- Where it sits: on the arm of a sweeper's side brush, ahead of an aluminium gearbox.
- Job: take the knocks of stones and cans at the gearbox's lower front corner on the side toward the machine's middle.
- Gearbox: 80 mm square and 65 high. It stands on the arm's 3 mm steel plate, and both end flush at the front. The plate is 80 wide too, with its corners rounded to 8 mm.
- Travel: up to 1.6 m/s. The arm can rise when something large is hit.
- The same piece must fit the left and the right arm.
- Two to a machine, 600 a year.

Because the gearbox's flat face is directly behind, the guard needs no stiffness of its own. It only has to spread a blow that would otherwise dent aluminium. A flat piece of the arm's own 3 mm S235, laser cut and welded to the plate's front edge, does that for about 30 g.

It is 50 mm long and 35 high, of which 32 stand above the plate. It starts 2 mm to the outer side of the gearbox's middle and ends 8 mm past its inner side, so the corner is covered. Full height is kept only over the last 18 mm, round that corner. From there the top edge falls at 45 degrees toward the gearbox's middle.

The lower edge is level with the plate's underside, which gives some 34 mm of straight edge to weld. Being flat, it turns over to suit the other arm.

The model, in CadQuery:

```python
"""Gearbox guard."""

import cadquery as cq

SHEET = 3
GEARBOX_GUARD = [(-2, 0), (48, 0), (48, 35), (30, 35), (-2, 3)]  # from the middle of the arm inward


result = cq.Workplane("XY").polyline(GEARBOX_GUARD).close().extrude(SHEET)
```
